An obstacle sensor looks ahead from under a cart and stops it for people. It needs a bracket below a frame beam.

- Datum: the beam's underside, midway between two M6 threads that stand 188 mm apart across the cart.
- Sensor: 112 wide, 70 deep, 60 high, 0.5 kg, with two M4 threads in its base, 70 mm apart.
- In front, the cart's hood reaches 63 mm below the beam. The whole sensor must look out beneath it.
- The sensor's cable leaves at the back. Fingers need room above it.
- A buffer stop can shake it at 27 m/s².
- The bracket must not stand in front of the lenses.
- The same bracket serves the other end of the cart, under another beam with the same threads.
- 80 a year.

I hang the sensor in a U with two turned-out ears, folded from one strip of 4 mm S235, 50 mm wide, laser cut and zinc plated. Two legs keep it from swinging sideways, which a single hanger would allow.

The U is 138 mm high. With the sensor on its floor, the sensor's top is 74 mm below the beam, 11 mm under the hood's edge. About 70 mm stays free above it for a hand.

Inside, the legs are 132 mm apart, 10 mm clear of the sensor on each side. The strip is narrower than the sensor is deep, so the lenses can stand ahead of it.

The ears carry 6.6 mm holes, 188 mm apart, outside the legs where a socket reaches from below. Two 4.5 mm holes in the floor take the sensor's screws. At 27 m/s² the sensor pulls with only 14 N, so stiffness sets the thickness.

The part in OpenSCAD (millimetres):

```openscad
// Sensor stirrup. z = 0 is the underside of its floor; the beam's underside, the brief's datum, lies at z = 138.2.

$fn = 96;

SIDES = [-1, 1];
CLEAR_4 = 4.5;  // ISO 273, medium
CLEAR_6 = 6.6;
RAIL_H = 95;
BASE_H = 30;
PACKER_T = 5;
RAIL_Z = BASE_H + PACKER_T;
RAIL_TOP = RAIL_Z + RAIL_H;
WHEEL_D = 300;
AXLE_Z = RAIL_TOP + WHEEL_D / 2;
BLOCK_H = 57.2;
SHIM_T = 1;
TUBE = 100;
WALL = 6;
PAD_T = 20;
FRAME_Z = AXLE_Z + BLOCK_H + SHIM_T + PAD_T + TUBE / 2;
DECK = FRAME_Z + TUBE / 2;
STIRRUP_W = 140;
STIRRUP_L = 50;
STIRRUP_T = 4;
STIRRUP_LOW = 320;
STIRRUP_BOLT = 94;
SCANNER_SCREWS = [for (s = SIDES) [s * 35, 0]];

half = STIRRUP_W / 2;
high = DECK - STIRRUP_LOW - STIRRUP_T;
tip = STIRRUP_BOLT + 14;

function unit(v) = v / norm(v);

// The arc of radius r that rounds a square corner p between its neighbours a and b.
function corner(a, p, b, r) =
    let (u = unit(a - p), v = unit(b - p), n = $fn / 4)
    r == 0 ? [p] : [for (i = [0:n]) p + r * (u * (1 - sin(90 * i / n)) + v * (1 - cos(90 * i / n)))];

// A polygon with a radius at each corner.
module outline(points, radii) {
    n = len(points);
    polygon([
        for (i = [0:n - 1])
            each corner(points[(i + n - 1) % n], points[i], points[(i + 1) % n], radii[i])
    ]);
}

// Holes that reach depth to either side of z = 0.
module holes(d, points, depth = WALL + 1) {
    for (p = points)
        translate(p) cylinder(d = d, h = 2 * depth, center = true);
}

// Folded sheet of thickness t with inside radius r, centred on y = 0.
module fold(t, r) {
    near = [[-tip, high], [-half, high], [-half, 0], [half, 0], [half, high], [tip, high]];
    far = [
        [tip, high + t], [half - t, high + t], [half - t, t],
        [-half + t, t], [-half + t, high + t], [-tip, high + t]
    ];
    rotate([90, 0, 0])
        linear_extrude(STIRRUP_L, center = true)
            outline(
                concat(near, far),
                [0, r, r + t, r + t, r, 0, 0, r + t, r, r, r + t, 0]
            );
}

difference() {
    fold(STIRRUP_T, STIRRUP_T);
    translate([0, 0, high]) holes(CLEAR_6, [for (s = SIDES) [s * STIRRUP_BOLT, 0]]);
    holes(CLEAR_4, SCANNER_SCREWS);
}
```
